The thin front wall of a laboratory robot's column needs backing at the middle of its lower edge, where a wiping hand may push with 50 N. Measure y to the rear and z up from the bench. The base's top is at z = 22, with clearance holes for M4 screws from below at y = 68 and 80. The wall's back face is at y = 70, its lower edge at z = 82.5, and it has an M3 clearance hole at z = 92. A moulded cover needs the room ahead of y = 72 from z = 62 to 82. Behind, a lift nut and its plate come as near as y = 84 above z = 60, and a shelf comes down to z = 100. Indoors, 500 a year.

The stay is a profile cut by laser from 8 mm aluminium 6061 plate and stood on edge, so all its steps cost only cutting path. Two M4 threads go up into its foot, which is 24 mm long, and one M3 thread goes into its front face.

The front touches the wall only from z = 86 to 97. Below that it slopes back to y = 74 at z = 80, which clears the cover by 2 mm, and further down it slopes forward under the cover to the foot. The gap is least at the cover's top edge, at z = 82, where the upper slope passes the corner at only 0.55 mm. The back stands at y = 81, 3 mm from the nut's plate, and the top is 3 mm under the shelf.

That leaves a neck 7 mm deep. With 50 N at the screw, 30 mm above the neck's lower end, the stress is 50 x 30 / 65 mm³ = 23 MPa, which is low for this alloy. The threads are cut in a jig, since they lie in the plate's edges.

The part in CadQuery (millimetres):

```python
"""Wall stay."""

import cadquery as cq

SHEET = 2
DECK = 22
COLUMN_Y = 68
COLUMN_Z = 82
CHEEK_T = 8
CHEEK_BAY = COLUMN_Y + SHEET
CHEEK_TOE = ((CHEEK_BAY, 86), (74, 80), (74, 62), (54, 42), (-95, 42), (-95, DECK))
STAY = ((62, DECK), (86, DECK), (86, 40), (81, 60), (81, 97), (CHEEK_BAY, 97), *CHEEK_TOE[:3], (62, 50))  # backs the column wall's lower edge
THREAD_PITCH = {3: 0.5, 4: 0.7}


def threads(seats, d, depth):
    """Tapped holes; a blind one is drilled two pitches deeper."""
    p = THREAD_PITCH[d]
    thread = seats.circle(d / 2).extrude(depth)
    core = seats.circle((d - p) / 2).extrude(depth + 2 * p)
    return thread.union(core)


def tap_holes(seats, d, length, grip):
    """Threads for a set of screws, beginning grip below their heads."""
    return threads(seats, d, round(length - grip + 1.5 * THREAD_PITCH[d] + 0.05, 1))


stay_screws = cq.Workplane("XY", origin=(0, 0, DECK)).pushPoints([(0, y) for y in (68, 80)])
column_wall_screw = cq.Workplane("ZX", origin=(0, CHEEK_BAY, COLUMN_Z + 10))

stay = (
    cq.Workplane("YZ")
    .polyline(STAY)
    .close()
    .extrude(CHEEK_T / 2, both=True)
    .cut(tap_holes(stay_screws, 4, 20, 11))
    .cut(tap_holes(column_wall_screw, 3, 8, SHEET))
)

result = stay
```
